- Closes one end of a 25 mm bore air cylinder, feeds its chamber and carries the frame screws. Turned half round, it also serves the other end.
- Datum: x outward from the barrel's face, y across, z up from the mounting face.
- Barrel: bore axis z 20; M4 threads at y ±12.5, z 32 and y ±9, z 5.5; 4 mm air passages at y ±17, z 13.5; dowel hole 3.03 at y -15.5, z 5.
- Frame: x 23, y ±21, M5 from above or M6 from below.
- Fittings: R 1/8 on both sides at x 13.5, z 13.5; R 1/16 for the far chamber.
- Cushion ring: 8.04 h7, bore 5, held from x -10 to -2. Upright M4 x 0.5 needle at x 5.5, y -18.5.
- Sealing belt, 9 wide, leaves above the bore, under a plate 22.6 x 1 with M3 screws at x 15.3, y ±7.
- Proof 1.2 MPa; end stops push outward with up to 3.4 kN.
- 6,000 a year.

Many drillings for two chambers cross in a small block, so it must be free of pores. A slice of extruded 6061 is; a casting might leak from one drilling to the next.

- **Boss:** 24.8 mm across and 10 long, turned to enter the bore. Its groove is 22 mm at the root, so a 1.8 mm O-ring is squeezed to 1.5, or 17 %.
- **Ring seat:** bored to 8 H7. The ring sits 0.010 to 0.040 mm tight and needs no other hold.
- **Width 53:** a 9 mm counterbore at y 21 reaches 25.5, which leaves 1 mm of wall.
- **Length 30:** the same counterbore ends at x 27.5, behind the ports at 13.5.
- **Cushion air:** a 2 mm drilling in the boss meets a 3.5 mm cross drilling, wide enough for a deburring tool, and then the needle's seat. Balls close the open ends.
- **Belt:** a 9.4 mm channel, with two shallow troughs for the belt's lips.
- **Plate:** a recess 1 mm deep keeps it flush.

The part in CadQuery (millimetres):

```python
"""End cap. Origin: under the face that meets the barrel."""

from math import radians, tan
import cadquery as cq

AXIS_Z = 20
PASSAGE_Y, PASSAGE_D = 17, 4  # passages for piping from one end
CAP_SCREWS = [(side * y, z) for y, z in ((12.5, 32), (9, 5.5)) for side in (1, -1)]
CAP_SCREW_SINK = 4.5
DOWEL_Y, DOWEL_Z, DOWEL_D, DOWEL_L, DOWEL_OUT = -15.5, 5, 3, 10, 4  # ISO 2338; it clocks each cap to the barrel's feet
DOWEL_PRESS = 0.02
LEAD_IN, SMALL_LEAD_IN = 0.5, 0.3
CAP_L, CAP_W, CAP_Z, CAP_R, CAP_CHAMFER = 30, 53, (0, 39.5), 1, 0.5
BOSS_D, BOSS_L = 24.8, 10
GASKET_X = -6
GASKET_D = 22
GASKET_GROOVE = 2.4
PASSAGE_RING_SEAT = (7.2, 1.15)
BELT_WAY_W, TROUGH_W, TROUGH_Z, RIDGE_Z = 9.4, 3, 31.6, 32.4  # bed for the belt's lips and web
MOUNT_X, MOUNT_Y = 23, 21  # 42 apart across the cap, for M5 screws from above or M6 from below
RP8, RP16, RP_PITCH, RP_DEPTH = 9.73, 7.72, 0.907, 7.4
RP_DRILLS = {RP8: 8.6, RP16: 6.6}
PORT_X, PORT_Z, AUX_Z = 13.5, 13.5, 29.5
GALLERY_D, BLEED_D, BLEED_Y, RETURN_Z = 5, 2, -7.5, 27.3  # drillings in the caps
CROSS_BLEED_D = 3.5  # wide enough for a deburring tool to reach the cushion bleed
SIDE_BALL, FACE_BALL, BALL_PRESS = 4, 3, 0.05  # balls that close drillings
NEEDLE_X, NEEDLE_Y = 5.5, -18.5
NEEDLE_D = 4.8
NEEDLE_THREAD = 4
NEEDLE_PITCH = 0.5
NEEDLE_BORE_L = 6.3
RETAINER_D = 7
RETAINER_SINK = 1
SPIGOT_D = 8
SPIGOT_SEAT = 8
PLATE_W = 22.6
PLATE_T = 1
PLATE_Z, PLATE_RECESS_W = CAP_Z[1] - PLATE_T, PLATE_W + 0.4
PLATE_SCREW_X, PLATE_SCREW_Y = 15.3, 7
UP = (0, 0, 1)
DOWN = (0, 0, -1)
EAST = (1, 0, 0)
WEST = (-1, 0, 0)
REAR = (0, 1, 0)
SIDES = (1, -1)
DRILL_POINT = 140


class Drilling:
    def __init__(self, name, at, along, d, depth, kind="drill", thread=None, mouth=0, cone=90):
        self.name, self.at, self.along = name, at, along
        self.d, self.depth, self.kind = d, depth, kind
        self.thread, self.mouth, self.cone = thread, mouth, cone


def tapped(name, at, along, d, pitch, depth, drill_d=None, mouth=None):
    return Drilling(name, at, along, round(d - pitch, 1) if drill_d is None else drill_d, depth + 2 * pitch,
                    thread=(d, pitch, depth), mouth=d + 0.4 if mouth is None else mouth)


def port(name, at, along, size):
    return tapped(name, at, along, size, RP_PITCH, RP_DEPTH, drill_d=RP_DRILLS[size])


def reamed(name, at, along, d, depth):
    return Drilling(name, at, along, d, depth, "ream", mouth=d + 2 * SMALL_LEAD_IN)


def drill(part, holes):
    """Cuts the holes from the part."""
    for hole in holes:
        radius = hole.d / 2
        at, along = cq.Vector(*hole.at), cq.Vector(*hole.along)
        part = part.cut(cq.Solid.makeCylinder(radius, hole.depth, at, along))
        if hole.kind != "flat":
            point_l = radius / tan(radians(DRILL_POINT / 2))
            part = part.cut(cq.Solid.makeCone(radius, 0, point_l, at + along * hole.depth, along))
        if hole.thread:
            part = part.cut(cq.Solid.makeCylinder(hole.thread[0] / 2, hole.thread[2], at, along))
        if hole.mouth:
            mouth_l = hole.mouth / 2 / tan(radians(hole.cone / 2))
            part = part.cut(cq.Solid.makeCone(hole.mouth / 2, 0, mouth_l, at, along))
    return part


def cap_holes():
    """Both caps are alike, one turned half round. Each feeds the passage on its needle's side; the other passage
    comes from the far cap and ends in two spare ports, so that both chambers can be piped from one end."""
    half, (bottom, top) = CAP_W / 2, CAP_Z
    needle, needle_mouth, needle_floor = [(NEEDLE_X, NEEDLE_Y, top - sink) for sink in (0, RETAINER_SINK, NEEDLE_BORE_L)]
    holes = [
        reamed("dowel", (0, DOWEL_Y, DOWEL_Z), EAST, DOWEL_D - DOWEL_PRESS, DOWEL_L - DOWEL_OUT),
        # spare ports, and the galleries that join the ports to the cushion ring
        port("end port Rp 1/8", (CAP_L, 0, AXIS_Z), WEST, RP8),
        port("bottom port Rp 1/16", (PORT_X, 0, bottom), UP, RP16),
        Drilling("riser", (PORT_X, 0, bottom), UP, GALLERY_D + 0.5, RETURN_Z + 1.5),
        Drilling("centre gallery", (CAP_L, 0, AXIS_Z), WEST, GALLERY_D, CAP_L + BOSS_L - SPIGOT_SEAT + 0.5),
        Drilling("own passage", (0, -PASSAGE_Y, PORT_Z), EAST, PASSAGE_D, PORT_X),
        # the far chamber's air
        Drilling("far passage", (0, PASSAGE_Y, PORT_Z), EAST, PASSAGE_D, NEEDLE_X),
        port("bottom port Rp 1/16", (NEEDLE_X, PASSAGE_Y, bottom), UP, RP16),
        Drilling("far riser", (NEEDLE_X, PASSAGE_Y, bottom), UP, PASSAGE_D + 0.2, RETURN_Z + 1.5),
        Drilling("far link", (0, -NEEDLE_Y, RETURN_Z), EAST, FACE_BALL - 0.3, PORT_X),
        # trapped air: boss, cross bleed, needle seat, link, upper port, return, riser
        Drilling("cushion bleed", (-BOSS_L, BLEED_Y, AXIS_Z), EAST, BLEED_D, BOSS_L + NEEDLE_X),
        Drilling("cross bleed", (NEEDLE_X, -half, AXIS_Z), REAR, CROSS_BLEED_D, half + BLEED_Y + 1.5),
        reamed("ball seat", (NEEDLE_X, -half, AXIS_Z), REAR, SIDE_BALL - BALL_PRESS, SIDE_BALL),
        Drilling("needle seat", needle, DOWN, BLEED_D, top - AXIS_Z),
        Drilling("needle thread", needle_floor, DOWN, NEEDLE_THREAD - NEEDLE_PITCH, 9.2, thread=(NEEDLE_THREAD, NEEDLE_PITCH, 5.8)),
        Drilling("needle bore", needle_mouth, DOWN, NEEDLE_D, NEEDLE_BORE_L - RETAINER_SINK, "ream", mouth=NEEDLE_D + 2 * LEAD_IN, cone=60),
        Drilling("retainer seat", needle, DOWN, RETAINER_D, RETAINER_SINK, "flat", mouth=RETAINER_D + 2 * SMALL_LEAD_IN),
        Drilling("link", (0, NEEDLE_Y, RETURN_Z), EAST, BLEED_D, PORT_X),
        Drilling("return", (PORT_X, -half, RETURN_Z), REAR, BLEED_D - 0.2, half - 2.5)]
    for side in SIDES:
        inward = (0, -side, 0)
        holes += [
            port("side port Rp 1/8", (PORT_X, side * half, PORT_Z), inward, RP8),
            port("upper port Rp 1/16", (PORT_X, side * half, AUX_Z), inward, RP16),
            Drilling("cross gallery", (PORT_X, side * half, PORT_Z), inward, GALLERY_D, half - 1),
            reamed("ball seat", (0, side * NEEDLE_Y, RETURN_Z), EAST, FACE_BALL - BALL_PRESS, FACE_BALL - 0.2),
            Drilling("mounting counterbore", (MOUNT_X, side * MOUNT_Y, top), DOWN, 9, 5.5, "flat"),
            Drilling("mounting hole", (MOUNT_X, side * MOUNT_Y, top), DOWN, 5.6, 29),
            tapped("mounting thread", (MOUNT_X, side * MOUNT_Y, bottom), UP, 6, 1, 9.5, drill_d=5.3),
            tapped("head plate screw", (PLATE_SCREW_X, side * PLATE_SCREW_Y, PLATE_Z), DOWN, 3, 0.5, 6, mouth=0),
            Drilling("O-ring seat", (0, side * PASSAGE_Y, PORT_Z), EAST, *PASSAGE_RING_SEAT, "flat")]
    for y, z in CAP_SCREWS:
        holes += [Drilling("cap screw", (CAP_L, y, z), WEST, 4.5, CAP_L + 0.3),
                  Drilling("cap screw head", (CAP_L, y, z), WEST, 7.5, CAP_SCREW_SINK, "flat")]
    return holes


plate_recess = cq.Workplane("XY", origin=(0, 0, PLATE_Z)).box(
    CAP_L, PLATE_RECESS_W, PLATE_T, centered=(False, True, False))
belt_way = cq.Workplane("XY", origin=(0, 0, RIDGE_Z)).box(
    CAP_L, BELT_WAY_W, CAP_Z[1] - RIDGE_Z, centered=(False, True, False))
boss, seat, near, far = BOSS_D / 2, SPIGOT_D / 2, GASKET_X + GASKET_GROOVE / 2, GASKET_X - GASKET_GROOVE / 2
profile = cq.Workplane("XY", origin=(0, 0, AXIS_Z)).polyline([
    (0, 0), (0, boss), (near, boss), (near, GASKET_D / 2), (far, GASKET_D / 2), (far, boss),
    (LEAD_IN - BOSS_L, boss), (-BOSS_L, boss - LEAD_IN), (-BOSS_L, seat + SMALL_LEAD_IN), (SMALL_LEAD_IN - BOSS_L, seat),
    (SPIGOT_SEAT - BOSS_L, seat), (SPIGOT_SEAT - BOSS_L, 0)]).close()
troughs = (
    cq.Workplane("XY", origin=(CAP_L / 2, 0, TROUGH_Z))
    .pushPoints([(0, side * (BELT_WAY_W - TROUGH_W) / 2) for side in SIDES])
    .slot2D(CAP_L + TROUGH_W, TROUGH_W)
    .extrude(RIDGE_Z - TROUGH_Z)
)
cap = (
    cq.Workplane("YZ")
    .center(0, sum(CAP_Z) / 2)
    .rect(CAP_W, CAP_Z[1] - CAP_Z[0])
    .extrude(CAP_L)
    .edges("|X")
    .fillet(CAP_R)
    .faces(">X")
    .edges()
    .chamfer(CAP_CHAMFER)
    .cut(plate_recess)
    .cut(belt_way)
    .union(profile.revolve(360, (0, 0, 0), (1, 0, 0)))
    .cut(troughs)
)

result = drill(cap, cap_holes())
```
